Wanted: a cover for the robot's upper arm just above the elbow, 100 a year, painted black. It hides a metal frame and a lead, and carries nothing.

Heights are from the elbow axis, up the arm; x is outward from the arm's axis.
- The frame has two flat sides, 36 mm wide, with outer faces at x = 31 and x = -18. Each has an M3 thread on its middle at height 126, and below it a slot 18 mm wide, from height 41 to 112, that lets the lead through.
- Below height 36 the frame widens round the elbow motor.
- The plate of the joint above, which turns ±90° against this part, starts at height 147. The heads of its two M3 stop screws, on a 42 mm circle round the arm's axis, reach down to height 144.
- A 4 mm lead comes down outside and must enter on the outer side near height 49. Its plug is 14 × 5.6 mm.
- That plug is pushed into the motor from above, just outside the frame's inner side, at x = -19 to -25; the fitter needs access from the inner side, 32 mm wide, below height 49.

The cover can be slid on from above before the joint is closed.

Since it can go on from above, the sleeve is one closed tube with no seam. It runs from height 38 to 143, clear of the motor frame below and 4 mm short of the turning plate above. The heads of the plate's stop screws fill 3 mm of that, and pass over the sleeve's top edge with a gap of 1 mm. With the edge at height 144 they would run over it with no gap.

Its section has eight sides. The two flats beside the frame stay close to it, and the sleeve swells to 62 mm front to back at height 112. The swelling is only for looks, as the lead stays outside down to its port. The wall is about 2 mm, but 1.4 mm in the slanted sides at the top edge, and 1.1 mm at its thinnest, where the topmost groove across the outer side runs into the slanted sides.

Inside, a 10 mm boss meets each side of the frame, so two M3 screws hold the sleeve without bending its wall. Their heads sit in shallow seats.

The lead's port is 7 × 16 mm, just enough for the 14 × 5.6 mm plug. Opposite, a notch 32 mm wide is open at the lower edge, so the fitter can reach the motor's socket. Fine grooves pattern the outer side.

Bosses, ports and a swelling bore in one piece suit sintered PA12, which needs no mould.

CAD program (build123d, mm):

```python
"""Arm sleeve. z = 0 lies 240 above the elbow's axis, so a height over the elbow is z + 240."""

import math
from build123d import *

CLEARANCE = {2: 2.4, 2.5: 2.9, 3: 3.4, 4: 4.5, 5: 5.5, 6: 6.6, 8: 9}  # ISO 273, medium
WALL = 2
PLATE = 5
CAP_WINDOW = 16
PORT_SLOT = (7, 16)
ARM_FACE = 26
STAY = 3
ELBOW_SADDLE = 41
SLEEVE_ROWS = ((-97, -21, 34, 23), (-128, -24, 35, 31), (-202, -21, 34, 24))  # place, inner side, outer side, half depth; the top edge is 1 under the stop screws' heads
SLEEVE_SCREW_Z, SLEEVE_PORT_Z, SLEEVE_RIBS = -114, -191, (-140, -152, -164, -176)
X = Vector(1, 0, 0)
SIDE_VIEW, FRONT_VIEW = Plane.YZ, Plane.XZ
CUT = Mode.SUBTRACT
STANDING = (Align.CENTER, Align.CENTER, Align.MIN)


def outline(*corners):
    """A polygon; a corner's third number is its radius."""
    with BuildSketch() as sketch:
        points = [c[:2] for c in corners]
        clockwise = sum(a[0] * b[1] - a[1] * b[0] for a, b in zip(points, points[1:] + points[:1])) < 0
        Polygon(*(points[::-1] if clockwise else points), align=None)
        for x, y, radius in (c for c in corners if len(c) > 2):
            fillet(sketch.vertices().sort_by_distance((x, y, 0))[0], radius)
    return sketch.sketch


def panel(x0, x1, y0, y1, radius=0):
    return outline(*[(x, y, radius) if radius else (x, y) for x, y in ((x0, y0), (x1, y0), (x1, y1), (x0, y1))])


def port_slot(x, y):
    wide, high = PORT_SLOT
    return panel(x - wide / 2, x + wide / 2, y - high / 2, y + high / 2, 2)


def slab(sketch, start, end, on=Plane.XY, mode=Mode.ADD):
    """Extrudes a sketch between two coordinates of the axis that its view looks along."""
    way = -1 if on is FRONT_VIEW else 1
    return extrude(on.offset(way * start) * sketch, abs(end - start), dir=on.z_dir * math.copysign(1, way * (end - start)), mode=mode)


def boss(at, along, d, length, mode=Mode.ADD):
    with Locations(Plane(Vector(at), z_dir=along)):
        Cylinder(d / 2, length, align=STANDING, mode=mode)


def hole(at, along, d, depth):
    boss(at, along, d, depth, CUT)


def sections(wall):
    halves = [(z, [(inner + wall, 20.5 - wall / 2), (inner + 12, y - wall), (outer - 12, y - wall), (outer - wall, 20.5 - wall / 2)]) for z, inner, outer, y in SLEEVE_ROWS]
    return [Plane.XY.offset(z) * outline(*half, *[(x, -y) for x, y in half[::-1]]) for z, half in halves]

with BuildPart() as part:
    loft(sections(0), ruled=True)
    loft(sections(WALL), ruled=True, mode=CUT)
    with BuildPart(mode=CUT):
        for z in SLEEVE_RIBS:
            slab(panel(24, 40, -40, 40), z, z + 1.2)
        for y in (-12, 12):
            slab(panel(24, 40, y - 0.6, y + 0.6), SLEEVE_ROWS[-1][0], SLEEVE_ROWS[0][0])
        loft(sections(0.6), ruled=True, mode=CUT)
    for face, way in ((ARM_FACE + PLATE, X), (ARM_FACE - ELBOW_SADDLE - STAY, -X)):
        boss((face, 0, SLEEVE_SCREW_Z), way, 10, 3.5)
        hole((face, 0, SLEEVE_SCREW_Z), way, CLEARANCE[3], 8)
        hole(Vector(face, 0, SLEEVE_SCREW_Z) + way * 2, way, 6.4, 8)
    slab(port_slot(0, SLEEVE_PORT_Z), 0, 40, SIDE_VIEW, CUT)
    slab(panel(-CAP_WINDOW, CAP_WINDOW, SLEEVE_PORT_Z - 16, SLEEVE_PORT_Z, 3), -40, 0, SIDE_VIEW, CUT)  # over the elbow's plug

result = part.part
```
